This part carries one end of a conveyor's drive roller on the side of an extruded beam. Put the datum on the roller's axis, in the plane of the beam's side face, with x toward the beam and y up. The beam starts at x = 22 and is 30 mm high, with a slot for M5 nuts along y = 0. Two 3 mm dowels stand 4 mm out of it at x = 36 and 76, y = 11.5, and set the roller square. The bearing, 8 x 16 x 5 mm, lies with one side in the datum plane and must be held fast here, because the roller's other bearing floats; the shaft ends 1 mm past it. At motor stall the belt pulls with about 160 N. Indoor use, 200 a year.

Bearing seat and dowel holes must agree, so I mill both from the same face of a 10 mm 6061-T6 plate.

The seat is 5 mm deep and 15.99 mm wide, a press fit of 0.01 mm that fixes the outer ring. Behind it a 13 mm hole goes right through. It leaves a 1.5 mm shoulder for the outer ring, clears the shaft's end, and lets the bearing be pushed out for repair.

One dowel hole is reamed to 3 mm. The other is a slot 3.02 mm wide that points at the first and gives 0.5 mm each way, so scatter in the dowels' distance cannot jam the plate. Both are 4.5 mm deep for the 4 mm pins.

Two countersunk M5 screws, 44 and 70 mm from the axis, clamp the plate to the slot and end flush outside.

The model, in build123d:

```python
"""Drive plate, in the conveyor's coordinates: the roller's axis stands at x = 312, y = 0, and the beam lies toward smaller x. y is up; z = 0 is the outer face, and z = 10 the face on the beam."""

from functools import cache
from build123d import *

UP = (0, 0, 1)
DOWN = (0, 0, -1)
CUT = Mode.SUBTRACT
PITCH = {2: 0.4, 2.5: 0.45, 3: 0.5, 4: 0.7, 5: 0.8, 6: 1, 8: 1, 10: 1, 12: 0.75, 19: 1}
CLEAR = {2.5: 2.9, 3: 3.4, 4: 4.5, 5: 5.5, 6: 6.6}
SINK = 2.24  # ISO 10642 head, in diameters
TIGHT = 0.01  # interference of a bearing ring: k5 on a shaft, M7 in a seat
DOWEL_PLAY, DOWEL_FLOAT = 0.02, 0.5  # of a pair's second dowel in its slot: across it, and each way along it
DRIVE_X = 312
ROLLER_SEAT = 16 - TIGHT
SIDE_PLATE_T = 10
SIDE_PLATE_HALF = 18
DRIVE_PLATE_X = (230, 326)
DRIVE_PLATE_HOLES = (242, 268)
BEAM_DOWELS = [(276, 11.5), (236, 11.5)]
BEAM_DOWEL_ROOM = 4.5
BEARING_W = 5


def level(points, z):
    return [(x, y, z) for x, y in points]


def outline(points):
    """A face through corners (x, y) or (x, y, radius)."""
    face = Face(Wire.make_polygon([p[:2] for p in points]))
    for x, y, radius in (p for p in points if len(p) > 2 and p[2]):
        face = face.fillet_2d(radius, [face.vertices().sort_by_distance((x, y, 0))[0]])
    return face if face.normal_at().Z > 0 else -face


def oblong(x0, x1, y0, y1, r=0):
    return outline([(x0, y0, r), (x1, y0, r), (x1, y1, r), (x0, y1, r)])


def slot(a, b, width):
    """A slot between the centres a and b."""
    a, b = Vector(*a), Vector(*b)
    along = (b - a).normalized() * width / 2
    side = Vector(-along.Y, along.X)
    return Face(Wire([Edge.make_line(a - side, b - side), Edge.make_three_point_arc(b - side, b + along, b + side), Edge.make_line(b + side, a + side), Edge.make_three_point_arc(a + side, a - along, a - side)]))


def dowel_slot(dowels, d):
    """The slot for the second of two dowels. It points at the first, and takes up the scatter of their distance."""
    first, second = map(Vector, dowels)
    run = (second - first).normalized() * DOWEL_FLOAT
    return slot(second - run, second + run, d + DOWEL_PLAY)


def pad(faces, z0, z1, mode=Mode.ADD, on=Plane.XY):
    """Extrudes sketch faces on a plane, from z0 to z1 along its normal."""
    extrude([on.offset(z0).from_local_coords(f) for f in (faces if isinstance(faces, list) else [faces])], z1 - z0, dir=on.z_dir, mode=mode)


def block(x0, x1, y0, y1, z0, z1, r=0, mode=Mode.ADD):
    pad(oblong(x0, x1, y0, y1, r), z0, z1, mode)


def holes(points, way, d, depth, kind="drill", head=None, sink=None):
    """Holes from points along way. kind: drill, bore, ream, tap (blind, its core hole runs three pitches on) or "tap through". head: a counterbore's diameter and depth; sink: a countersink's diameter."""
    profile = [(0, 0)]
    if head:
        profile += [(head[0], 0), (head[0], head[1]), (d, head[1])]
    else:
        profile += [(sink, 0), (d, (sink - d) / 2)] if sink else [(d, 0)]
    profile += [(d, depth)]
    if kind == "tap":
        profile += [(d - PITCH[d], depth), (d - PITCH[d], depth + 3 * PITCH[d])]
    profile += [(0, profile[-1][1])]
    tool = Solid.revolve(Face(Wire.make_polygon([(w / 2, 0, z) for w, z in profile])), 360, Axis.Z)
    add([tool.moved(Location(Plane(p, z_dir=way))) for p in points], mode=CUT)


def sunk(points, way, m, depth):
    holes(points, way, CLEAR[m], depth, sink=SINK * m)


@cache
def make_drive_plate():
    with BuildPart() as part:
        block(*DRIVE_PLATE_X, -SIDE_PLATE_HALF, SIDE_PLATE_HALF + 4, 0, SIDE_PLATE_T, 2)
        holes([(DRIVE_X, 0, SIDE_PLATE_T)], DOWN, ROLLER_SEAT, BEARING_W, "bore", sink=17)
        holes([(DRIVE_X, 0, SIDE_PLATE_T)], DOWN, 13, SIDE_PLATE_T)
        sunk([(x, 0, 0) for x in DRIVE_PLATE_HOLES], UP, 5, SIDE_PLATE_T)
        holes(level(BEAM_DOWELS[:1], SIDE_PLATE_T), DOWN, 3, BEAM_DOWEL_ROOM, "ream")
        pad(dowel_slot(BEAM_DOWELS, 3), SIDE_PLATE_T - BEAM_DOWEL_ROOM, SIDE_PLATE_T, CUT)
    return part.part


result = make_drive_plate()
```
